This is the first reduction gear after the motor of a miniature servo: it takes the motor's speed down by 4:1 and passes it on, 22 mN m at stall and about 9,200 rpm when idle. It turns in two bronze bushes with 0.8 mm bores, 1.2 mm deep, whose facing ends are at z 0 and z 7.3. The motor's pinion has 10 teeth of module 0.15, shifted by +0.3, at 3.75 mm from the axis and from z 0 to 1.2. The next wheel has 43 teeth of module 0.15, shifted by -0.3, on the same side at 3.975 mm, from z 6.0 to 7.0, and must turn 4.3 times slower. All pressure angles are 25 degrees. Up to z 1.8 the gear stands in a round well of 6.51 mm. Yearly need: 5,000; the shop can't cut teeth under module 0.3.

The two ratios set 40 teeth for the wheel and 10 for the pinion. Both are too fine to cut in this shop, so wheel, pinion and shaft are metal injection moulded as one piece. The steel is 16MnCr5, case-hardened, and only the journals are ground afterwards.

The wheel is 6.21 mm across, which leaves 0.15 mm to the well, and 0.8 mm thick. Its teeth are thinned by 0.03 mm for backlash. The pinion is 1.3 mm long, so it covers the next wheel's 1 mm face.

Between them runs a hub of 2.2 mm. It tapers by half a degree toward the pinion so that it leaves the mould.

The journals are 0.78 mm across, with 0.02 mm of play, and 1.1 mm long. Shoulders of 1.2 mm, 7.2 mm apart, run against the bushes with 0.1 mm of end float and hold the teeth 0.2 mm clear of the shoulder faces.

The part in FreeCAD (millimetres):

```python
"""First gear. Its z 0 is the end of the lower journal, 1.1 mm below the brief's z 0 when the gear rests on the lower bush.
The heights in STAGES and the names in _Z count from the tip of the servo's bottom lug, where the brief's z 0 is 25.7."""

import math
import FreeCAD as App
import Part
from FreeCAD import Vector

THIN_LEAD_IN = 0.2
STAGES = {
    1: dict(module=0.15, pinion=10, wheel=40, face=0.8, z=25.9, backlash=0.03),
    2: dict(module=0.15, pinion=10, wheel=43, face=1, z=31.7, backlash=0.03),
}
PRESSURE_ANGLE, SHIFT, PINION_ADDENDUM, DEDENDUM = 25, 0.3, 0.95, 1.25  # in modules; pinions are shifted out, wheels in
WHEEL_TOP_Z = {n: s["z"] + s["face"] for n, s in STAGES.items()}
END_PLAY = 0.1
DRAFT = 0.5
CEILING_Z = 33
WELL_FLOOR_Z = 25.7  # under the first wheel
JOURNAL_D = 0.8
JOURNAL_L = 1.1
JOURNAL_PLAY = 0.02
FIRST_HUB_D, FIRST_SHOULDER_D, FIRST_PINION_L = 2.2, 1.2, 1.3
GEAR_Z = WELL_FLOOR_Z - JOURNAL_L
GEAR_TOP_Z = CEILING_Z - END_PLAY + JOURNAL_L


def polar(radius, degrees):
    return Vector(radius * math.cos(math.radians(degrees)), radius * math.sin(math.radians(degrees)), 0)


def layer(plan, z0, z1):
    """Extrudes a plan between two heights."""
    return plan.translated(Vector(0, 0, z0)).extrude(Vector(0, 0, z1 - z0))


def pinion_d(n):
    return STAGES[n]["module"] * (STAGES[n]["pinion"] + 2 * PINION_ADDENDUM + 2 * SHIFT)


def wheel_d(n):
    return STAGES[n]["module"] * (STAGES[n]["wheel"] + 2 - 2 * SHIFT)


def toothed(module, teeth, shift, outer_d, backlash=0):
    """Involute teeth, two arcs a flank, with rounded roots; one tooth points along +x."""
    alpha, pitch_r = math.radians(PRESSURE_ANGLE), module * teeth / 2
    base, root, tip = pitch_r * math.cos(alpha), pitch_r + module * (shift - DEDENDUM), outer_d / 2
    thickness = module * (math.pi / 2 + 2 * shift * math.tan(alpha)) - backlash
    roll = lambda r: math.sqrt(max(0, (r / base) ** 2 - 1))
    half = lambda r: math.degrees(thickness / (2 * pitch_r) + math.tan(alpha) - alpha - roll(r) + math.atan(roll(r)))
    foot, step = max(base, root + 0.25 * module), 360 / teeth
    radii = [foot + share * (tip - foot) for share in (0, 0.12, 0.35, 0.65, 1)]
    edges = []
    for at in (k * step for k in range(teeth)):
        rising, falling = [polar(r, at - half(r)) for r in radii], [polar(r, at + half(r)) for r in reversed(radii)]
        tooth = [*rising, polar(tip, at), *falling, polar(root, at + step / 2), polar(foot, at + step - half(foot))]
        for k in range(0, len(tooth) - 1, 2):
            edges.append(Part.Arc(*tooth[k : k + 3]).toShape())
    return Part.Face(Part.Wire(edges))


def pinion_plan(n):
    return toothed(STAGES[n]["module"], STAGES[n]["pinion"], SHIFT, pinion_d(n))


def wheel_plan(n):
    return toothed(STAGES[n]["module"], STAGES[n]["wheel"], -SHIFT, wheel_d(n), STAGES[n]["backlash"])


def drafted(d, root, end):
    """A hub that is d across at its root and draws toward its end, above it."""
    end_r = d / 2 - (end - root) * math.tan(math.radians(DRAFT))
    return Part.makeCone(d / 2, end_r, end - root, Vector(0, 0, root))


def journal(d, root, end, lead_in):
    """A shaft's chamfered end."""
    out = Vector(0, 0, math.copysign(1, end - root))
    shaft = Part.makeCylinder(d / 2, abs(end - root) - lead_in, Vector(0, 0, root), out)
    chamfered = Part.makeCone(d / 2, d / 2 - lead_in, lead_in, Vector(0, 0, end) - out * lead_in, out)
    return shaft.fuse(chamfered)


# The underside and top of the wheel, and the gear's whole length, from its lower end.
low, high, length = (round(z - GEAR_Z, 3) for z in (STAGES[1]["z"], WHEEL_TOP_Z[1], GEAR_TOP_Z))
teeth_top = WHEEL_TOP_Z[2] - GEAR_Z

wheel = layer(wheel_plan(1), low, high)
hub = drafted(FIRST_HUB_D, high, teeth_top - FIRST_PINION_L)
pinion = layer(pinion_plan(2), teeth_top - FIRST_PINION_L, teeth_top)
shoulder = Part.makeCylinder(FIRST_SHOULDER_D / 2, length - 2 * JOURNAL_L, Vector(0, 0, JOURNAL_L))
journals = [
    journal(JOURNAL_D - JOURNAL_PLAY, root, end, THIN_LEAD_IN)
    for root, end in ((JOURNAL_L, 0), (length - JOURNAL_L, length))
]

result = wheel.multiFuse([hub, pinion, shoulder, *journals]).removeSplitter()
Part.show(result)
```
